This is the upper skin of a drone's body. It keeps out rain and carries the canopy's seat; a metal frame inside takes the flight loads.

Datum: the centre of the body, z = 0 in the plane of the arms.

- Six 40 mm tubes leave radially in that plane, 60 degrees apart. The skin sits on them out to radius 275.
- It meets a lower skin at z = 0, at radius 156 between the tubes.
- The canopy's sponge ring, radius 143.2 to 152, rests at z = 36 and must be centred.
- A battery of 152 × 190 mm passes through the top, with room for hands.
- Toggle latches at 270 and 82 degrees, z about 20, each on two M3 screws 8 mm apart in height.
- An 8 mm push button at 98 degrees, z about 18.
- Antenna nipples of 7.1 mm on top of the tubes at 0 and 180 degrees, radius 241.
- 60 a year; no laminating.

A large thin skin at 60 a year suits sheet formed over a plug and trimmed on a router. Polycarbonate takes knocks, and 2 mm sheet is allowed to thin to 1.7 mm.

Forming sets the shape. The body is widest at z = 0 and narrows upward, and the upright lip leans 4 degrees, so the skin lifts off the plug. The six half-round roots are 43.6 mm outside, which leaves 0.1 mm for adhesive over a 40 mm tube. They blend into the body with 20 mm radii, so the sheet isn't drawn into sharp corners.

The canopy's ring sits on a ledge at z = 36. Inside it the lip rises to z = 44 from radius 143, centres the ring and stands as a dam against water. The top is cut to 272 mm, clear of the battery's 243 mm diagonal, which leaves an inward rim that stiffens the lip. Holes for latches, button and leads are drilled after forming.

The part in build123d (millimetres):

```python
"""Upper shell."""

import functools
import math
from build123d import *

ARM_ANGLES = [60 * k for k in range(6)]
GAP_ANGLES = [a + 30 for a in ARM_ANGLES]
SIDE_ANGLES = (0, 180)
NOSE, TAIL = 270, 90
BOND = 0.1  # play all round the button in its hole
WALL, WAIST_GAP = 1.7, 0.16
BODY_R, BELLY_DEPTH, SHOULDER_R = 156, 64, 150
BELLY_FLAT_R = BODY_R - BELLY_DEPTH
LEDGE_Z, LEDGE_EDGE = 36, 4
LIP_R, LIP_Z, LIP_EDGE, LIP_DRAFT, OPENING_R = 143, 44, 3.2, 4, 136
ROOT_START, ROOT_FLARE, ROOT_END, ROOT_BASE_D, ROOT_D, ROOT_BLEND = 130, 240, 275, 58, 43.6, 20
COAX_R = 241
COAX_HOLE = 7.5
TAIL_OFFSET = 8  # button and tail latch flank the tail, so the canopy latches one way round only
SWITCH_ANGLE = TAIL + TAIL_OFFSET
SWITCH_RISE = 7
SWITCH_D = 8
LATCH_ANGLES = (NOSE, TAIL - TAIL_OFFSET)
LATCH_RISE = 7.5
LATCH_SCREWS = [(0, -4), (0, 4)]
SHELL_HOLE = 3.2
CUT = Mode.SUBTRACT


def polar(radius, angle):
    return radius * math.cos(math.radians(angle)), radius * math.sin(math.radians(angle))


def on_wall(angle, centre, radius, rise):
    """A place on a wall whose section is an arc about centre: z points out of it, y up along it."""
    out, up = polar(1, rise)
    return Rot(0, 0, angle) * Plane((centre[0] + radius * out, 0, centre[1] + radius * up), (0, 1, 0), (out, 0, up)).location


def on_shoulder(angle, rise=LATCH_RISE):
    return on_wall(angle, (BODY_R - SHOULDER_R, 0), SHOULDER_R, rise)


LATCH_HOLES = [on_shoulder(a) * Pos(*at) for a in LATCH_ANGLES for at in LATCH_SCREWS]


@functools.cache
def hull(inset):
    """The body with its six roots, ledge and lip, inset from the outside."""
    with BuildPart() as root:
        with BuildSketch():
            with BuildLine():
                base, neck, end = ROOT_BASE_D / 2 - inset, ROOT_D / 2 - inset, ROOT_END + 2 * inset
                Polyline((ROOT_START, base), (ROOT_START, 0), (end, 0), (end, neck), (ROOT_FLARE, neck))
                TangentArc((ROOT_FLARE, neck), (ROOT_START, base), tangent=(-1, 0))
            make_face()
        revolve(axis=Axis.X)
    with BuildPart() as body:
        with BuildSketch(Plane.XZ.rotated((0, 0, GAP_ANGLES[0]))):
            with BuildLine():
                belly = CenterArc((BELLY_FLAT_R, 0), BELLY_DEPTH - inset, -90, 90)
                shoulder = CenterArc((BODY_R - SHOULDER_R, 0), SHOULDER_R - inset, 0, 25)
                Polyline(shoulder @ 1, (0, (shoulder @ 1).Y), (0, inset - BELLY_DEPTH), belly @ 0)
            make_face()
        revolve()
        with PolarLocations(0, len(ARM_ANGLES)):
            add(root.part)
        fillet(body.edges().filter_by(GeomType.BSPLINE), ROOT_BLEND + inset)
        split(bisect_by=Plane.XY.offset(LEDGE_Z - inset), keep=Keep.BOTTOM)
        fillet(body.faces().sort_by(Axis.Z)[-1].edges(), LEDGE_EDGE - inset)
        with BuildSketch(Plane.XZ):
            with BuildLine():
                foot, top = LIP_R - inset, LIP_R - inset - (LIP_Z - LEDGE_Z) * math.tan(math.radians(LIP_DRAFT))
                Polyline((0, LEDGE_Z - inset), (foot, LEDGE_Z - inset), (top, LIP_Z - inset), (0, LIP_Z - inset), close=True)
            make_face()
        revolve()
        rings = body.edges().filter_by(GeomType.CIRCLE)
        fillet([e for e in rings if abs(e.radius - top) < 0.01], LIP_EDGE - inset)
        rings = body.edges().filter_by(GeomType.CIRCLE)
        fillet([e for e in rings if abs(e.radius - foot) < 0.01], LIP_EDGE - WALL + inset)
    return body.part


def half_shell(side):
    with BuildPart() as half:
        add(split(hull(0), Plane.XY.offset(side * WAIST_GAP / 2), Keep.TOP if side > 0 else Keep.BOTTOM, mode=Mode.PRIVATE))
        add(hull(WALL), mode=CUT)
    return half.part


with BuildPart() as shell:
    add(half_shell(1))
    with Locations((0, 0, LIP_Z)):
        Cylinder(OPENING_R, 4 * WALL, mode=CUT)
    with Locations(*LATCH_HOLES):
        Cylinder(SHELL_HOLE / 2, 4 * WALL, mode=CUT)
    with Locations(on_shoulder(SWITCH_ANGLE, SWITCH_RISE)):
        Cylinder(SWITCH_D / 2 + BOND, 4 * WALL, mode=CUT)
    with Locations(*[(*polar(COAX_R, a), ROOT_D / 2) for a in SIDE_ANGLES]):
        Cylinder(COAX_HOLE / 2, 4 * WALL, mode=CUT)

result = shell.part
```
